This is the side wall of a sputter ion pump's vacuum body, split at mid-depth into two identical halves: 1,000 a year. Sizes start at the inlet axis and the mounting face.

The central room stands under a 111 mm opening. Cover panels sit on 8 mm bosses outside it, with inner faces 72.7 mm left and right and 65.2 mm front and back. On each side, a flat pocket takes an element centred 128 mm out. It has two earthed plates, 84 mm wide and 49.8 mm over their outer faces, and is slid outward from the room. Its 7 kV cells end 1.8 mm inside the plates' edges and must stay 3 mm from the wall. Magnet covers pass outside the pockets, 61.4 mm apart.

Floor and top have inner faces at 14.76 and 275.24 mm and will be cut to your outline. The wall bears 1 bar from outside, also at 450 °C, and holds 1e-11 mbar.

Each half has to stand 1 bar at 450 °C in the narrow space between element and magnets. It is 3.04 mm 304L sheet, laser cut and given six right-angle bends.

The widest flat wall spans 123.4 mm inside. With its edges held, the stress is 0.5 x 0.1 MPa x (123.4/3.04)² = 82 MPa. 304L yields near 95 MPa at that heat, so the margin is thin.

The joined pockets are 52.3 mm deep inside, 2.5 mm more than the element. Outside they measure 58.4 mm, which leaves 1.5 mm to each magnet cover.

The 10 mm inside bend radius also acts as a stop. The plates' edges meet the round corners about 5 mm short of the end wall, which keeps the cells 7 mm from it. With sharp corners the plates would reach the wall and leave the cells only 1.8 mm.

At 262.5 mm high, the shell overlaps floor and top by 1 mm each. Those plates then set the pocket's depth before welding.

CAD program (CadQuery, mm):

```python
"""Body shell. z = 0 is its lower edge, 13.76 mm above the mounting face; x = y = 0 is the inlet axis."""

import cadquery as cq

PLATE_T = 4.76  # body top, floor, lugs and magnet frames
WALL_T, WALL_R = 3.04, 10  # body shells and yoke guides
COVER_T = 0.76
HEIGHT = 290
YOKE_X = 75  # the yokes' mouths
BOSS_L = 8
COVER_X = YOKE_X - 1.5
ROOM_X, ROOM_Y = COVER_X - COVER_T - BOSS_L, 64
POCKET_X, POCKET_Y = 178.5, 29.2  # the round corners stop the cathodes, and keep the anode 7 off the end wall
FOOT_H = 10
FLOOR_Z, BODY_TOP = FOOT_H + PLATE_T, HEIGHT - FOOT_H
WELD_ROOT = 1  # top and floor enter the shells so far: they gauge the pockets, and leave an open corner whose root is fused through
SHELL_H = BODY_TOP - PLATE_T - FLOOR_Z + 2 * WELD_ROOT


def mirrored(half):
    """A line that is symmetric about its second axis, from its right half."""
    return [(-u, v) for u, v in reversed(half)] + half


def block(inset, corner_r, nook_r):
    """The room and its two pockets as a solid, inset from the shell's outside, with rounded corners and nooks."""
    x, y = ROOM_X - inset, POCKET_Y - inset
    line = mirrored([(x, ROOM_Y - inset), (x, y), (POCKET_X - inset, y), (POCKET_X - inset, 0)])

    def is_nook(e):
        return abs(e.Center().x) < ROOM_X + 1 and e.Center().y < POCKET_Y + 1

    return (
        cq.Workplane("XY")
        .polyline(line)
        .close()
        .extrude(SHELL_H)
        .edges("|Z")
        .filter(lambda e: e.Center().y > 1 and not is_nook(e))
        .fillet(corner_r)
        .edges("|Z")
        .filter(is_nook)
        .fillet(nook_r)
    )


# bent at inside radius WALL_R, open along y = 0
result = block(0, WALL_R + WALL_T, WALL_R).cut(block(WALL_T, WALL_R, WALL_R + WALL_T))
```
